A robot's wrist drive is one unit that slides into a cast shell. This part ties its output bearing to its gear and carries the whole unit in the shell. Heights are from the bearing's rear face, toward the motor.

- Bearing: 62 mm outside. Gear ring: 60 mm outside, its front face at 21.5 mm. Twelve M3 screws on a 54 mm circle pass from the bearing through to the motor.
- A gear cup 43 mm in diameter turns between them.
- The shell's bore is 82 mm up to a ledge at 6 mm, then 67 mm. Eight M3 screws on a 74 mm circle come through the ledge toward the bearing.
- Midway between those, on the same circle, are eight screws with 5.5 mm heads that hold the output flange. They are tightened from the motor side before the shell goes on.
- Peak torque: 54 N m.
- 300 a year.

Bearing and gear have to run true to each other, so one turned piece centres both: a 62 mm recess in front and a 60 mm recess behind, each 2 mm deep. The 48 mm bore between them clears the cup by 2.5 mm all round.

A rim 81.9 mm across and 8 mm thick fits the shell's bore and seats on the ledge. It has eight M3 threads. Behind it the body narrows to 65 mm to pass the 67 mm bore.

The rim would hide the flange's screws. Eight notches, 6.9 mm wide, are milled through it so heads and key can pass.

At 54 N m each ledge screw holds 54 / (0.037 × 8) = 182 N by friction. With a coefficient of 0.15 that needs 1.2 kN of preload, which M3 threads in 6061-T6 can give. Steel would only add weight at the end of the arm.

The part in FreeCAD (millimetres):

```python
"""Wrist mounting ring. z = 0 is the seam at the joint's output, 14 in front of the bearing's rear face; z runs toward the motor."""

import math
import FreeCAD as App
import Part
from FreeCAD import Vector

RECESS = 2
EDGE = 0.4
PILOT_PLAY = 0.1
GEAR_SCREWS = 12

# Heights are from the seam at the joint's output, toward its lid.
bore, pcd, m, n, notch = 82, 74, 3, 8, 6.5
bearing_od, bearing_top, cup_room = 62, 14, 48
spline_od, spline_w, gear_pcd, cup = 60, 6.5, 54, 28
case = 66
ledge_z = bearing_top + 2 * m
gear_top = bearing_top + cup
spline_z = gear_top - spline_w
PASS = {2: 2.4, 2.5: 2.9, 3: 3.4, 4: 4.5, 5: 5.5, 6: 6.6, 8: 9, 10: 11}  # clearance holes


def polar(r, angle, z=0.0):
    return Vector(r * math.cos(math.radians(angle)), r * math.sin(math.radians(angle)), z)


def ring(pcd, count, z=0.0, start=0.0):
    return [polar(pcd / 2, start + 360 * k / count, z) for k in range(count)]


def holes(places, d, depth):
    return [Part.makeCylinder(d / 2, depth, p - Vector(0, 0, depth)) for p in places]


def section(points, edge=EDGE):
    """Half section of a round piece from (diameter, z) corners; each outside square corner gets a lead-in."""
    corners, broken = [Vector(d / 2, 0, z) for d, z in points], []
    for a, b, c in zip(corners[-1:] + corners, corners, corners[1:] + corners[:1]):
        u, v = (b - a).normalize(), (c - b).normalize()
        broken += [b - u * edge, b + v * edge] if u.cross(v).y < -0.99 else [b]
    return Part.Face(Part.makePolygon(broken + broken[:1]))


def notches(count, height):
    r, x = (notch + 0.4) / 2, pcd / 2
    a, b = Vector(x, r, 0), Vector(x, -r, 0)
    end = Part.Arc(a, Vector(x - r, 0, 0), b).toShape()
    sides = Part.makePolygon([b, Vector(x + notch, -r, 0), Vector(x + notch, r, 0), a])
    slot = Part.Face(Part.Wire([end] + sides.Edges)).extrude(Vector(0, 0, height))
    return [slot.rotated(Vector(0, 0, 0), Vector(0, 0, 1), 360 * k / count) for k in range(count)]


low, top, floor = bearing_top - RECESS, spline_z + RECESS, bearing_top
part = section([(bearing_od, low), (bore - PILOT_PLAY, low), (bore - PILOT_PLAY, ledge_z), (case - 1, ledge_z), (case - 1, top), (spline_od, top), (spline_od, spline_z),
                (cup_room, spline_z), (cup_room, floor), (bearing_od, floor)]).revolve(Vector(0, 0, 0), Vector(0, 0, 1), 360)
cuts = notches(n, ledge_z)  # the coupling screws pass here
cuts += holes(ring(pcd, n, ledge_z, 180 / n), m, ledge_z)
cuts += holes(ring(gear_pcd, GEAR_SCREWS, spline_z), PASS[m], spline_z)

result = part.cut(cuts)
Part.show(result)
```
